At each end of a motorised welding carriage, a sprung plunger feels for obstacles, and this piece guides it. From the flat end wall, the plunger's 8 mm tip reaches out 45 mm at one end of the carriage and 78 mm at the other, and both move in by 8 mm. Its 11.8 mm collar is 3 mm thick and rests with its outer face 22 mm from the wall; a 10 mm spring fills the 19 mm behind it. The wall has two M5 threads, 16 mm either side of the plunger's axis. End pushes go into the wall, but a glancing touch can load the tip sideways with 60 N. Spatter and dust are about. With two on every carriage, 600 are made a year.

One housing serves both plungers, since they differ only in how far they stand out. It is milled from 6061-T6 in two set-ups, flange and boss in one piece.

A 12.5 mm bore, 22 mm deep from the wall side, takes spring and collar, and its floor is the collar's outer stop. The last 8 mm is bored to 8 mm and guides the tip. The boss is 19 mm across, leaving 3.25 mm of wall, and ends 30 mm out. The shorter plunger's tip still stands 37 mm out when pressed, so the housing is never touched first.

The flange is 45 × 20 × 5 mm with round ends. A 60 N side load on the longer tip, 78 mm out, gives 4.7 N m. Over the flange's 10 mm half-width that is 470 N, shared by two M5 screws.

The model, in build123d:

```python
"""Plunger housing."""

from build123d import *

CLEAR = {3: 3.4, 4: 4.5, 5: 5.5, 6: 6.6, 10: 10.5}
LEAD_IN = 0.5
PLUNGER_D = 8
HOUSING_L, HOUSING_D, HOUSING_FLANGE, HOUSING_SCREWS = 30, 19, (45, 20, 5), 16
HOUSING_BORE = 12.5
HOUSING_DEPTH = 22
HIGH = (Align.CENTER, Align.CENTER, Align.MAX)
UP = (0, 0, 1)
DOWN = (0, 0, -1)
CUT = Mode.SUBTRACT


def at(point, z=UP, x=None):
    """A place whose z axis points the given way."""
    return Location(Plane(point, x_dir=x, z_dir=z))


def rod(d, start, end, mode=Mode.ADD):
    with Locations((0, 0, (start + end) / 2)):
        Cylinder(d / 2, abs(end - start), mode=mode)


def bore(d, depth):
    rod(d, 0, -depth, CUT)


def lead_in(d, size=LEAD_IN):
    Cone(d / 2, d / 2 + size, size, align=HIGH, mode=CUT)


def turned(*points):
    """A body of revolution about z, from (radius, z) corners."""
    with BuildSketch(Plane.XZ) as section:
        Polygon(*points, align=None)
    revolve(section.sketch, Axis.Z)


length, width, thick = HOUSING_FLANGE
with BuildPart() as housing:
    with BuildSketch():
        SlotOverall(length, width)
        with Locations((-HOUSING_SCREWS, 0), (HOUSING_SCREWS, 0)):
            Circle(CLEAR[5] / 2, mode=CUT)
    extrude(amount=thick)
    turned((0, thick), (HOUSING_D / 2, thick), (HOUSING_D / 2, HOUSING_L - 0.8), (HOUSING_D / 2 - 0.8, HOUSING_L), (0, HOUSING_L))
    with Locations(at((0, 0, 0), DOWN)):
        bore(PLUNGER_D, HOUSING_L)
        bore(HOUSING_BORE, HOUSING_DEPTH)
        lead_in(HOUSING_BORE)

result = housing.part
```
